- Stops a strapped-on 1.3 kg battery from sliding on a quadcopter's metal top plate. The battery covers 140 x 70 mm and presses with up to 38 N.
- The plate is 46 mm wide and runs from y = −106.5 to 117.5 (origin at the aircraft's centre).
- Button screw heads, 5.7 mm across and 1.65 mm high, stand on it at (±15.5, ±32), (±18.5, −102) and (±15.5, 103). They must stay reachable and must not touch the battery.
- Openings in the plate must stay open: 19.5 mm holes at y = −55.5 and 61.5, and crosswise slots 4 mm wide at y = −24, −6, 12 and 30, which are 22.5, 26.5, 26.5 and 22.5 mm long.
- Outdoor use, up to 40 °C; 3,000 a year.

Grip calls for rubber, and outdoor use for one that weathers well: EPDM sheet with an adhesive back. The laser hatches the upper face crosswise at 1.75 mm pitch and 45°, then cuts the outline in the same setting.

The sheet is 2 mm thick, which lifts the battery 0.35 mm above the screw heads. I make the pad 152 mm long, so the 140 mm battery rests on it over its whole length. It covers the plate's full 46 mm width, and its ends stop short of the nose and tail screws. Four 6 mm holes clear the middle screws. The plate can therefore be unscrewed with the pad still stuck on. The openings repeat those of the plate, and the four corners are cut back by 11 mm.

The model, in CadQuery:

```python
"""Battery pad. Its upper face is cross-hatched at 1.75 mm pitch and 45° to grip the battery; the hatch is cut, but drawn plain like a knurl"""

import cadquery as cq

BODY_W = 46
MID_POST = (15.5, 32)
PAD_L, PAD_T, PAD_Y, PAD_CHAMFER = 152, 2, 3, 11
PORT_D, PORT_PITCH = 19.5, 117
SLOT_W, SLOT_PITCH, SLOT_LENGTHS = 4, 18, (22.5, 26.5, 26.5, 22.5)
PAD_SCREW_HOLE = 6

pad = (
    cq.Workplane("XY", origin=(0, PAD_Y, 0))
    .box(BODY_W, PAD_L, PAD_T, centered=(True, True, False))
    .edges("|Z").chamfer(PAD_CHAMFER)
    .edges("|Z").fillet(1)
    .faces(">Z").workplane(origin=(0, PAD_Y, 0))
    .pushPoints([(0, -PORT_PITCH / 2), (0, PORT_PITCH / 2)])
    .hole(PORT_D)
    .faces(">Z").workplane(origin=(0, 0, 0))
    .rarray(2 * MID_POST[0], 2 * MID_POST[1], 2, 2)
    .hole(PAD_SCREW_HOLE)
)

for k, length in enumerate(SLOT_LENGTHS):
    pad = (
        pad.faces(">Z").workplane(origin=(0, PAD_Y + (k - 1.5) * SLOT_PITCH, 0))
        .slot2D(length, SLOT_W)
        .cutThruAll()
    )

result = pad
```
